We need the union nut that fixes a bottle-top burette to its reagent bottle, tightened by hand to about 2 N m while the head above keeps its aim. Measured from the face it presses on, the top of a swivel ring's 43 mm flange, the ring's 37.2 mm spigot rises 4.5 mm to the underside of the head; the neck's GL 45 thread (45 x 4) runs from 5 to 28 mm below that face, where a wider flange begins. A 10 N push on the outlet, 249 mm from the axis, tilts the joint with 2.5 N m. It gets drips of watery and alcoholic titrants, acids and bases up to 1 mol/L, works at 15 to 40 C and is wiped clean. Yearly need: 10,000.

Its height follows from a 4.5 mm gap above and a flange below. The inward lip is 4.3 mm thick, which fills the gap but leaves 0.2 mm, so the nut turns without rubbing on the head. Its opening clears the spigot by at least 0.18 mm all round. The skirt ends 27.5 mm below the pressing face, 0.5 mm above the neck's flange, so the ring is clamped before the skirt can touch.

At 2 N m the thread pulls with roughly 2,000/(0.2 × 45) = 220 N. The lip carries that at 220/(π × 43 × 4.3) = 0.4 MPa in shear, which is easy for PP.

Fingers have to supply 2,000/27 = 74 N at the 54 mm outside, often with wet hands, so it has 54 grooves, 0.7 mm deep. They run out at the top, along the mould's pull. The nut is injection moulded on an unscrewing core, and the mould parts just under the grooved band.

The part in CadQuery (millimetres):

```python
"""Collar. GL 45 union nut.

Heights count from the underside of the head, 4.5 above the face that the nut presses on.
"""

from math import radians, tan
import cadquery as cq

DRAFT = 0.7
GL45_D = 45
COLLAR_R, COLLAR_LOW, COLLAR_RIBS, COLLAR_LIP = 27, -32, -28, -4.5
SWIVEL_R = 18.6


def grooves(r, low, high, count, d=1.4, depth=0.55):
    """Cutters for the grip grooves of a drafted rim, r at its low end."""
    height = high - low
    post = cq.Solid.makeCone(d / 2, d / 2 + height * tan(radians(DRAFT)), height, cq.Vector(0, 0, low))
    return (
        cq.Workplane("XY")
        .polarArray(r + d / 2 - depth, 180 / count, 360, count)
        .eachpoint(lambda place: post.moved(place), True)
    )


# (radius, height) of the two rounded rims
rounded = [(25.2, COLLAR_LOW), (GL45_D / 2, COLLAR_LIP)]

part = (
    cq.Workplane("XZ")
    .polyline([
        (GL45_D / 2 + 0.6, COLLAR_LOW),
        (25.2, COLLAR_LOW),
        (25.5, COLLAR_RIBS - 0.8),
        (COLLAR_R, COLLAR_RIBS),
        (COLLAR_R - 0.3, -3.6),
        (23, -0.2),
        (SWIVEL_R + 0.25, -0.2),
        (SWIVEL_R + 0.18, COLLAR_LIP),
        (GL45_D / 2, COLLAR_LIP),
        (GL45_D / 2, COLLAR_LOW + 0.6),
    ])
    .close()
    .revolve(360, (0, 0, 0), (0, 1, 0))
    .edges("%CIRCLE")
    .filter(lambda e: any(abs(e.radius() - r) < 0.01 and abs(e.Center().z - z) < 0.01 for r, z in rounded))
    .fillet(0.8)
)
part = part.cut(grooves(COLLAR_R, COLLAR_RIBS - 1, 0.5, 54, 1.7, 0.7))

result = part
```
